Upper body half of a folding camera drone, 200,000 a year. Datum: plan centre, seam z 0, nose +y, mm.
- Lower shell: seam outline 47 wide, y −70 to 63. Screws 1.7 x 6 from below at x ±18.6, y −16.5 and 17.5; seats 4.1 x 0.6 deep.
- Arms: roots 15.8 wide, z 0.2 to 6, on posts at x ±42, y ±51.5. Round each post a land 13.8 across rises to z 6.2; the arm's detent presses it up with 2 N at rest and 8 N while folding. Post tops z 6.2, same seats, same screws from above. Stop arms open at 35° from x, and after 130° rearward (front) or 108° forward (rear). Lift 0.54 N, 41 out.
- Battery: 28.2 wide, top z 3.1, enters at the tail; its end is 10.5 high. Hold it down, and the header that it plugs into: 13 wide, y 12.1 to 17.2, top z 3.2.
- Power switch: plunger at y −39.2, z 12, travel 0.25. Its board is up to 32 wide, y −44 to 4, z 6 to 7, with ears to x ±20.2 at y −25 and −8.
- Camera: 3 mm trunnions at y 55.5, z 0; barrel 14 wide, tilts 45° down; lugs at x ±5.8 reach 6.8 up and back. A 1 mm O-ring on each trunnion, squeezed to 0.8 beside the barrel, holds the tilt.
- Blades pass at z 18.
- Survives 1 m drops.

One moulding has to close the body, stop four arms and carry a button, so I choose ABS, parted at the seam. The hull is 1.2 mm thick. The stubs over the arms get 1.9 mm walls and 2.3 mm roofs, because a drop loads them through the arms. The two ends of each stub's opening are the arm's stops. Sharp corners where the stubs' walls meet their roofs and the hull could triple the stress there in a drop, so these have radii: 0.5 mm inside, under the roofs, and 1 mm outside, along the hull. Only the walls' end faces stay sharp under the roofs, where the arms' tops pass 0.2 mm below. I ask the lower shell's designer for the same 1 mm in the corners at the seam, which mine otherwise overhang by about 0.8 mm.

Spigots of 3.9 mm, 0.6 high, enter the seats. At the pivots they bear on the posts, so the screws leave the arms free.

Fins 1 mm thick hang 0.2 mm above the battery, the front one also 0.1 mm above its header, and the rear pair starts with a 30° ramp to lead it in. Two webs carry half-round seats for the trunnions, and ribs between them stop the camera's lugs.

A separate button would cost a piece. Instead, a keyhole slot frees a tongue of the shell, thinned to 1 mm. Its pin, 8.4 mm from the root, stands 0.15 mm above the plunger.

CAD program (CadQuery, mm):

```python
"""Upper shell. The seam, z 0 in the brief, lies at z 17.5 here."""

import math
import cadquery as cq

WALL = 1.2
RIB = 1.0
DRAFT = 1.0
RIB_DRAFT = 0.5
SHUT_OFF_DRAFT = 3  # edges of windows, where cavity and core shut on each other
PLAY = 0.2
SQUEEZED = 0.8
LEAD_IN = 0.3
SHELL_SCREW = (1.7, 6, 3.2, 1.41)
FOLD_X, FOLD_Y = 42, 51.5
ARM_ANGLE = 35
FRONT_FOLD, REAR_FOLD = 130, 108  # folded, a rear arm's outer end lies outside the front arm's
CORNERS = [(1, 1, FRONT_FOLD), (-1, 1, FRONT_FOLD), (-1, -1, REAR_FOLD), (1, -1, REAR_FOLD)]
SEAM = 17.5
TAIL = -69.7
CROWN = 0.7
HULL = [(-73, 14.9, 14, 30), (-66, 17.9, 14.4, 31.4), (-58, 20.5, 14.5, 32.5),
        (-48, 22.6, 14.6, 33.4), (-36, 23.6, 14.7, 34), (-22, 23.6, 14.8, 34.3),
        (-7, 23.5, 14.9, 34.3), (8, 23.4, 15, 34.2), (22, 23.3, 15.1, 33.9),
        (34, 23.1, 15.3, 33.3), (43, 22.6, 15.5, 32.4), (50, 21.6, 15.3, 31.2),
        (55, 19.9, 14.4, 30), (58.6, 17, 12.5, 28.7), (61, 12.9, 9.5, 27.4),
        (62.4, 8.2, 6, 26.4), (63, 3.4, 2.4, 25.8)]
STUB_TOP, STUB_RADIUS, STUB_ROOT, STUB_FLARE = 26, 8.6, -34, 0.9
STUB_STOP = -4.5
STUB_WALL, STUB_ROOF = 1.9, 2.3
STUB_COVE, STUB_BLEND = 0.5, 1  # radii against drops: inside, under the stubs' roofs, and outside, along the hull
STUB_LINE = (-4.7, 1.3, 13, 0.6)  # place, width, length, depth
BUTTON_Y, BUTTON, BUTTON_NECK, BUTTON_ROOT, BUTTON_GAP = -37.3, 8.6, 3.6, -30.8, 0.55
BUTTON_UNDERSIDE, BUTTON_PLAY = (33.17, 32.95), 0.15  # the tongue is 1 thick from its root to the button's middle
BODY_SCREWS = [(x, y) for x in (-18.6, 18.6) for y in (-16.5, 17.5)]
SPIGOT, BOSS = 0.6, 3.9
ARM_TOP = 23.5
PIVOT_SCREW_SEAT = STUB_TOP - 1.5
ARM_HALF, ARM_TAPER = 7.9, 0.05
BATTERY_HALF = 14.1
BATTERY_SEAM = 19.5
BATTERY_WALL = 1.1
BATTERY_TOP = BATTERY_SEAM + BATTERY_WALL
BATTERY_HEEL = 28
FIN_START = -61
FIN_LEVEL = -50
FIN_END = -45
BAY_RAMP = 30
HEADER_BACK = 17.2
BOARD = 1.0
FLIGHT_LOW = 23.5
FLIGHT_FRONT = 4
FLIGHT_TOP = FLIGHT_LOW + BOARD
SWITCH_Y = -39.2
TILT_Y = 55.5
TILT = 45
BARREL_HALF = 7
TRUNNION = 3
CRADLE = 1.4
LUG_X = 5.8
LUG_REACH = 6.8
LUG_STOP = 1.4
NOSE_WINDOW_TOP = 22.6
TACT_HEIGHT = 5
SIDES = (-1, 1)


def slope(angle):
    return math.tan(math.radians(angle))


def polar(radius, angle):
    return radius * math.cos(math.radians(angle)), radius * math.sin(math.radians(angle))


def block(x0, x1, y0, y1, z0, z1, angle=0):
    """A rib, pad or pocket, true to size at z0; negative draft widens it toward z1."""
    grow = -abs(z1 - z0) * slope(angle)
    return (
        cq.Workplane(origin=((x0 + x1) / 2, (y0 + y1) / 2, z1))
        .rect(abs(x1 - x0) + 2 * grow, abs(y1 - y0) + 2 * grow)
        .extrude(z0 - z1, taper=-angle)
    )


def post(across, z0, z1, spots, angle=0):
    """Round posts or holes, true to size at z0; draft narrows them toward z1."""
    height = abs(z1 - z0)
    way = cq.Vector(0, 0, math.copysign(1, z1 - z0))
    feet = [cq.Vector(x, y, z0) for x, y in spots]
    if angle:
        tip = across / 2 - height * slope(angle)
        posts = [cq.Solid.makeCone(across / 2, tip, height, foot, way) for foot in feet]
    else:
        posts = [cq.Solid.makeCylinder(across / 2, height, foot, way) for foot in feet]
    return cq.Workplane().newObject(posts)


def pilot(screw):
    return round(0.8 * screw[0], 2)


def clearance(screw):
    return screw[0] + 0.3


def across_x(points, x0, x1):
    """A polygon of (y, z), drawn from x0 to x1."""
    return cq.Workplane("YZ", origin=(x0, 0, 0)).polyline(points).close().extrude(x1 - x0)


def fold_place(solid, corner):
    side, end, _ = corner
    x, y = polar(1, ARM_ANGLE)
    angle = math.degrees(math.atan2(end * y, side * x))
    return solid.rotate((0, 0, 0), (0, 0, 1), angle).translate((side * FOLD_X, end * FOLD_Y, 0))


def hand(corner):
    """1 for an A arm, which folds clockwise and carries a propeller that runs anticlockwise; -1 for a B arm."""
    return corner[0] * corner[1]


PIVOTS = [(c[0] * FOLD_X, c[1] * FOLD_Y) for c in CORNERS]
POST_SEAT = ARM_TOP + PLAY - SPIGOT


def hull_section(y, half, flat, peak, base, sag):
    """Half shell across y: side and shoulder in one curve, then a crease and the crown."""
    edge = peak - sag
    rise, step = edge - SEAM, half - flat
    side = [(half, base), (half - 0.2 - 0.03 * step, SEAM + 0.68 * rise), (half - 0.3 - 0.07 * step, SEAM + 0.82 * rise), (flat, edge)]
    return (
        cq.Workplane("XZ", origin=(0, y, 0))
        .bezier(side)
        .bezier([(flat, edge), (0, peak + sag), (-flat, edge)])
        .bezier([(-x, z) for x, z in side[::-1]])
        .close()
        .val()
    )


def hull(inset=0):
    """The body above the seam; with inset, the room inside, which runs past the seam."""
    sections = []
    for k, (y, half, crown, top) in enumerate(HULL):
        before, after = HULL[max(k - 1, 0)], HULL[min(k + 1, len(HULL) - 1)]
        normal = cq.Vector(after[0] - before[0], before[1] - after[1], 0).normalized()
        sections.append(hull_section(y - inset * normal.y, half - inset * normal.x, crown - 0.45 * inset * normal.x,
                                     top - inset, SEAM - inset, CROWN * (crown / 15) ** 2))
    tail = cq.Plane((0, TAIL + inset, SEAM), (1, 0, 0), (0, 1, -slope(DRAFT)))
    behind = cq.Workplane(tail).rect(60, 60).extrude(-9)
    return cq.Workplane(obj=cq.Solid.makeLoft(sections)).cut(behind)


def make_stub(inset=0):
    share = inset / WALL
    end = STUB_RADIUS - share * STUB_WALL
    flare = math.degrees(math.asin(STUB_FLARE / -STUB_ROOT))
    x, y = polar(end, 90 - flare)
    root = y + (x - STUB_ROOT) * slope(flare)
    z0, z1 = SEAM - inset / 2, STUB_TOP - share * STUB_ROOF
    return (
        cq.Workplane(origin=(0, 0, z0))
        .moveTo(x, y)
        .lineTo(STUB_ROOT, root)
        .lineTo(STUB_ROOT, -root)
        .lineTo(x, -y)
        .threePointArc((end, 0), (x, y))
        .close()
        .extrude(z1 - z0, taper=DRAFT)
        .faces(">Z")
        .edges()
        .fillet(STUB_COVE if inset else 0.9)
    )


def leaves_hull(edge):
    spot = edge.positionAt(0.5)
    return SEAM + 0.1 < spot.z < STUB_TOP + 0.1 and abs(spot.x) < 25 and abs(spot.y) < FOLD_Y


def upper_body(inset=0):
    """Upper hull with its four stubs, whose walls are the thicker."""
    body = hull(inset)
    stub = make_stub(inset)
    for corner in CORNERS:
        body = body.union(fold_place(stub, corner))
    if not inset:
        # The edges where the stubs leave the hull
        body = body.edges().filter(leaves_hull).fillet(STUB_BLEND)
    return body


def arm_half(x):
    return ARM_HALF - ARM_TAPER * x


def arm_opening(corner):
    """What the arm sweeps of its stub's walls; their two ends are its stops."""
    cos, sin = polar(1, corner[2])
    x = (STUB_RADIUS + 0.4 - ARM_HALF * cos) / (sin - ARM_TAPER * cos)
    end, out = round(x * cos - arm_half(x) * sin, 1), STUB_RADIUS + 3
    levels = ARM_TOP + PLAY, SEAM - 1, -SHUT_OFF_DRAFT
    opening = block(STUB_STOP, out, -out, out, *levels).union(block(end, out, -out * hand(corner), 0, *levels))
    return fold_place(opening, corner)


def stop_pad(corner):
    """Thickens a stub's wall behind the open arm's stop, with a cove under the roof."""
    way, roof = hand(corner), STUB_TOP - STUB_ROOF
    face = 6.3 - (roof - SEAM + 1) * slope(RIB_DRAFT)
    points = [(6.3, SEAM - 1), (face, roof), (5, roof), (5, STUB_TOP), (9, STUB_TOP), (9, SEAM - 1)]
    pad = (
        across_x([(way * y, z) for y, z in points], STUB_STOP - 5, STUB_STOP + 1)
        .edges(cq.selectors.NearestToPointSelector((STUB_STOP - 2, way * face, roof)))
        .fillet(STUB_COVE)
    )
    return fold_place(pad, corner)


def tail_opening():
    return block(-BATTERY_HALF - PLAY, BATTERY_HALF + PLAY, TAIL - 3, TAIL + 3, BATTERY_HEEL + PLAY, SEAM - 1, -SHUT_OFF_DRAFT)


def nose_window():
    half = BARREL_HALF + PLAY
    return block(-half, half, TILT_Y + 2, TILT_Y + 10, NOSE_WINDOW_TOP, SEAM - 1, -SHUT_OFF_DRAFT)


def cradle(side, z1):
    """A web from the seam to z1 that carries one of the camera's trunnions."""
    inner = BARREL_HALF + SQUEEZED
    return block(side * inner, side * (inner + CRADLE), TILT_Y - 3.5, TILT_Y + 3.5, SEAM, z1, -RIB_DRAFT)


def trunnion_seats():
    return (
        cq.Workplane("YZ", origin=(-BARREL_HALF - 3, TILT_Y, SEAM))
        .circle((TRUNNION + PLAY) / 2)
        .extrude(2 * (BARREL_HALF + 3))
    )


def pivot_screw_recesses():
    return post(SHELL_SCREW[2] + 0.3, PIVOT_SCREW_SEAT, STUB_TOP + 1, PIVOTS, -DRAFT)


def button_slot(z0, z1):
    """Keyhole slot that frees the power button as a tongue."""
    inner, outer = BUTTON / 2, BUTTON / 2 + BUTTON_GAP
    neck, side = BUTTON_NECK / 2, BUTTON_NECK / 2 + BUTTON_GAP
    middle, end = neck + BUTTON_GAP / 2, BUTTON_ROOT + BUTTON_GAP / 2
    inner_y = BUTTON_Y + math.sqrt(inner ** 2 - neck ** 2)
    outer_y = BUTTON_Y + math.sqrt(outer ** 2 - side ** 2)
    return (
        cq.Workplane(origin=(0, 0, z0))
        .moveTo(side, BUTTON_ROOT)
        .threePointArc((middle, end), (neck, BUTTON_ROOT))
        .lineTo(neck, inner_y)
        .threePointArc((0, BUTTON_Y - inner), (-neck, inner_y))
        .lineTo(-neck, BUTTON_ROOT)
        .threePointArc((-middle, end), (-side, BUTTON_ROOT))
        .lineTo(-side, outer_y)
        .threePointArc((0, BUTTON_Y - outer), (side, outer_y))
        .close()
        .extrude(z1 - z0)
    )


def make_upper_shell():
    above = 36
    line_x, line_width, line_length, line_depth = STUB_LINE
    fin, (root_level, button_level) = BATTERY_TOP + PLAY, BUTTON_UNDERSIDE
    stop_level = SEAM + (LUG_REACH - 0.04) / math.cos(math.radians(TILT)) - LUG_STOP * slope(TILT)

    room = upper_body(WALL).cut(post(BOSS, SEAM - 2, above, BODY_SCREWS, -RIB_DRAFT))
    for corner in CORNERS:
        room = room.cut(stop_pad(corner))
    # Fins that keep the battery and its header down; the rear ones ramp it into its bay
    room = room.cut(block(-RIB / 2, RIB / 2, FLIGHT_FRONT + 3, HEADER_BACK, fin, above, -RIB_DRAFT))
    for side in SIDES:
        room = room.cut(block(side * 9.5, side * (9.5 + RIB), FIN_START, FIN_END, fin, above, -RIB_DRAFT))
    room = room.union(across_x([(FIN_LEVEL, fin), (FIN_START - 0.5, fin + (FIN_LEVEL - FIN_START + 0.5) * slope(BAY_RAMP)), (FIN_START - 0.5, fin)], -11, 11))
    # Relief and pin under the button, camera cradles and the camera's stops
    room = room.union(across_x([(BUTTON_ROOT + 3, root_level - 0.6), (BUTTON_ROOT + 1, root_level), (BUTTON_Y, button_level), (BUTTON_Y - 1, button_level - 0.6)],
                               -BUTTON / 2 - BUTTON_GAP - 0.5, BUTTON / 2 + BUTTON_GAP + 0.5))
    room = room.cut(post(2, FLIGHT_TOP + TACT_HEIGHT + BUTTON_PLAY, above, [(0, SWITCH_Y)], -DRAFT))
    for side in SIDES:
        room = room.cut(cradle(side, above))
    for x in (-LUG_X, LUG_X):
        room = room.cut(block(x - WALL / 2, x + WALL / 2, TILT_Y - LUG_REACH - 3, TILT_Y - LUG_REACH - 0.02, SEAM + 4.5, above, -RIB_DRAFT))
        room = room.cut(block(x - WALL / 2, x + WALL / 2, TILT_Y + LUG_STOP, TILT_Y + LUG_STOP + 1.5, stop_level, above, -RIB_DRAFT))

    shell = upper_body().cut(room)
    for corner in CORNERS:
        shell = shell.cut(arm_opening(corner))
    shell = (
        shell.cut(tail_opening())
        .cut(nose_window())
        .cut(pivot_screw_recesses())
        .cut(trunnion_seats())
        .union(post(BOSS, SEAM, SEAM - SPIGOT, BODY_SCREWS, 10))
        .union(post(BOSS, ARM_TOP + PLAY, POST_SEAT, PIVOTS, 10))
        .cut(post(pilot(SHELL_SCREW), SEAM - SPIGOT, SEAM + 8, BODY_SCREWS, RIB_DRAFT))
        .cut(post(pilot(SHELL_SCREW) + 2 * LEAD_IN, SEAM - SPIGOT, SEAM - SPIGOT + LEAD_IN + 0.1, BODY_SCREWS, 45))
        .cut(post(clearance(SHELL_SCREW), POST_SEAT, STUB_TOP, PIVOTS))
    )
    line = block(line_x - line_width / 2, line_x + line_width / 2, -line_length / 2, line_length / 2, STUB_TOP - line_depth, STUB_TOP)
    for corner in CORNERS:
        shell = shell.cut(fold_place(line, corner))
    return shell.cut(button_slot(32, above))


result = make_upper_shell()
```
